The rear wheels of a walk-along feed mixer run free on fixed stub axles. Each needs a hub between the bearings and the wheel.

Datum: the frame plate that holds the stub axle; distances outward along the axle.
- Seal: 90 mm outside diameter, from 19 to 29 mm.
- Inner taper bearing: outer ring 90 mm, from 32 to 53.75 mm.
- Outer taper bearing: outer ring 72 mm, from 102 to 120.25 mm.
- A 72 mm grease cap closes the outer end at 150 mm, over the axle nut.
- Wheel disc: inner face at 112 mm, centre hole 94.3 mm, five M16 bolts on a 140 mm circle. Inside the rim there is 215 mm of room.
- The tyre's middle lies at 92 mm and carries 16 kN, at up to 4 km/h.
- Keep 10 mm clear of the frame plate.

Two taper bearings, a seal and a wheel must share one axis. The hub is turned from S355 hollow bar, which saves boring out a solid one and needs no casting pattern.

Each bearing ring is pressed in against its own shoulder: the 90 mm bore steps down to 80 mm, and the 72 mm bore to 64 mm. The inner bore runs on to 18 mm and takes the seal. The outer one runs to 150 mm and takes the grease cap. Outside, the body is 112 mm across at the inner bearing and 94 mm at the outer, so about 11 mm of steel backs either ring. The 94 mm part also centres the wheel.

The flange is 175 mm wide and 20 mm thick, which gives the M16 bolts 1.25 diameters of thread. The tyre's middle lies nearer the outer bearing, which therefore takes about 72 % of the load, 11.5 kN.

The model, in build123d:

```python
"""Wheel hub."""

import math
from build123d import *

def sin(a): return math.sin(math.radians(a))


def cos(a): return math.cos(math.radians(a))


TIGHT = 0.06
INNER_TAPER = (50, 90, 21.75)
OUTER_TAPER = (35, 72, 18.25)
TAPER_Z = (32, 102)
HUB_Z = (18, 150)
HUB_FLANGE = (175, 92, 112)
HUB_PILOT = 94
WHEEL_PCD = 140
WHEEL_BOLTS = 5
DOWN = (Align.CENTER, Align.CENTER, Align.MAX)


def outline(points, plane=Plane.XY):
    """A closed sketch through points (x, y); a third figure rounds that corner, a negative one chamfers it."""
    area = sum(a[0] * b[1] - b[0] * a[1] for a, b in zip(points, points[1:] + points[:1]))
    with BuildSketch(plane) as sketch:
        Polygon(*[p[:2] for p in (points if area > 0 else points[::-1])], align=None)
        for x, y, size in (p for p in points if len(p) == 3):
            corner = sketch.vertices().sort_by_distance((x, y, 0))[0]
            fillet(corner, size) if size > 0 else chamfer(corner, -size)
    return sketch.sketch


def half_section(points):
    """The profile (r, z) of a round piece."""
    return outline(points, Plane.XZ)


def circle_of(d, count, start=0, at=(0, 0)):
    return [(at[0] + d / 2 * cos(start + 360 * i / count), at[1] + d / 2 * sin(start + 360 * i / count)) for i in range(count)]


def bores(d, depth, places):
    with Locations(*places):
        Cylinder(d / 2, depth, align=DOWN, mode=Mode.SUBTRACT)


(start, end), (flange, back, face) = HUB_Z, HUB_FLANGE
inner, big, small = TAPER_Z[0] + INNER_TAPER[2], (INNER_TAPER[1] - TIGHT) / 2, (OUTER_TAPER[1] - TIGHT) / 2
with BuildPart() as part:
    revolve(half_section([(big, start, -1), (56, start, -1), (56, back), (flange / 2, back, -1), (flange / 2, face, -1), (HUB_PILOT / 2, face),
                          (HUB_PILOT / 2, end, -2), (small, end, -1), (small, TAPER_Z[1]), (32, TAPER_Z[1]), (32, inner + 10),
                          (40, inner + 10), (40, inner), (big, inner)]), Axis.Z)
    bores(16, face - back, [(x, y, face) for x, y in circle_of(WHEEL_PCD, WHEEL_BOLTS)])

result = part.part
```
